- Covers the middle of a toy truck's front wheel and hides the axle's head. It must go on with a push of the hand and stay on.
- Datum: wheel's axis and the tyre's outer face; mm.
- The tyre has a round recess 3 deep, of radius 17.3 at its floor and 17.4 at its mouth.
- Three slots pass through the recess's floor, 120° apart, each about 6.3 wide, from radius 14.8 to 17.3. Behind them a wall of radius 17.3 to 17.4 runs inward and ends in a sharp edge 9.5 below the face.
- Three reliefs in the recess's wall, 3.6 wide and reaching out to radius 18.0, leave room for a moulding mark at the rim. Seen from outside, each lies 30° clockwise of a slot.
- Axle head: 5.5 across, its top 1.55 below the face. It turns against the cap's wheel and must not touch it.
- 120,000 a year.

The tyre already has an edge to catch behind, so three moulded hooks replace glue and screws. Each is 5.5 wide and about 1.1 thick, and reaches through its slot. Its barb stands at radius 17.85, about 0.45 past the edge. On the way in it bends by 0.55 over 6.6 mm, a strain of about 2 %. ABS bears that once, and the cap is fitted once.

The rim, of radius 17.2, fills the recess with 0.1 to spare and rises 2 above the tyre. The top is about 1.5 thick, and 1.8 to 1.9 at the button, which stays about 1.7 clear of the axle's head.

For looks the top is a shallow dish with a button in its middle, ringed by 30 flutes 0.35 deep. All of them draw straight out of the mould.

The hooks' sides taper by 3.5°, because the mould's halves shut on each other there. The gate sits on the rim, where the recess hides it and a relief takes its stub.

The model, in CadQuery:

```python
"""Arm hub cap."""

import math
import cadquery as cq

EDGE_DRAFT = 3.5
CORNER_R = 0.9
LINE_DEPTH = 0.35
ARM_WHEEL = (25.2, 20, 17.2, 15.6)
TYRE_WEB = 3
CAP_DISH, CAP_BUTTON, CAP_FLUTES, FLUTE_W = (0.62, 0.7), 0.3, 30, 1.1  # the dish's floor and rim, and the button in it, as shares of the cap's radius
CAP_RISE, CAP_WALL, CAP_HOOKS, HOOK_PHASE, HOOK = 2, 1.5, 3, 30, (5.5, 1.1, 9.5, 0.45)  # a hook's width, thickness, depth and barb


def hook_sides(wheel, low):
    """The wedge between the sides of a hook on the x axis, down to the given height."""
    _, wide, cap, _ = wheel
    high = wide - TYRE_WEB + 1
    half = HOOK[0] / 2
    half_low = half - (high - low) * math.tan(math.radians(EDGE_DRAFT))
    return (
        cq.Workplane("YZ", origin=(cap - 4, 0, 0))
        .polyline([(-half, high), (-half_low, low), (half_low, low), (half, high)])
        .close()
        .extrude(2 * cap)
    )


def hub_cap(wheel):
    """A fluted rim round a shallow dish with a button. z = 0 is the tyre's inner edge and z points outward; the tyre's outer face lies at z = 20."""
    _, wide, cap, _ = wheel
    top, base = wide + CAP_RISE, wide - TYRE_WEB
    _, thick, depth, barb = HOOK
    button, floor, rim = (share * cap for share in (CAP_BUTTON, *CAP_DISH))

    edge_r = 0.9
    edge_mid = edge_r * math.sqrt(0.5)
    crown = top - 0.3 - CAP_WALL
    dome_r = (floor**2 + 0.6**2) / (2 * 0.6)
    dome_mid = crown - dome_r + math.sqrt(dome_r**2 - (floor / 2) ** 2)
    inner = cap - CAP_WALL - 0.1

    part = (
        cq.Workplane("XZ")
        .moveTo(cap - CAP_WALL, base)
        .lineTo(cap, base)
        .lineTo(cap - 0.1, top - edge_r)
        .threePointArc((cap - 1 + edge_mid, top - edge_r + edge_mid), (cap - 1, top))
        .lineTo(rim, top)
        .lineTo(floor, top - 0.9)
        .lineTo(button + 0.3, top - 0.5)
        .lineTo(button, top)
        .lineTo(0, top)
        .lineTo(0, crown)
        .threePointArc((floor / 2, dome_mid), (floor, top - 0.9 - CAP_WALL))
        .lineTo(rim + 0.4, top - CAP_WALL)
        .lineTo(inner, top - CAP_WALL)
        .close()
        .revolve(360, (0, 0, 0), (0, 1, 0))
    )
    part = (
        part.edges()
        .filter(lambda e: e.geomType() == "CIRCLE" and abs(e.radius() - inner) < 0.01)
        .fillet(CORNER_R)
    )

    flutes = (
        cq.Workplane("XY", origin=(0, 0, top))
        .polarArray((rim + cap - 1) / 2, 0, 360, CAP_FLUTES)
        .rect(cap - rim - 2, FLUTE_W)
        .extrude(-LINE_DEPTH)
    )
    part = part.cut(flutes)

    catch = wide - depth - 0.1
    hook = (
        cq.Workplane("XZ")
        .polyline([
            (cap - 0.3, base + 0.5),
            (cap, base),
            (cap + 0.08, catch),
            (cap + 0.2 + barb, catch),
            (cap + 0.2 + barb, catch - 0.4),
            (cap - 0.3, catch - 2.2),
            (cap - thick + 0.1, catch - 2.2),
            (cap - thick - 0.1, base + 0.5),
        ])
        .close()
        .revolve(360, (0, 0, 0), (0, 1, 0))
        .rotate((0, 0, 0), (0, 0, 1), 180)
        .intersect(hook_sides(wheel, catch - 3))
    )
    for k in range(CAP_HOOKS):
        part = part.union(hook.rotate((0, 0, 0), (0, 0, 1), 360 * k / CAP_HOOKS + HOOK_PHASE))
    return part


result = hub_cap(ARM_WHEEL)
```
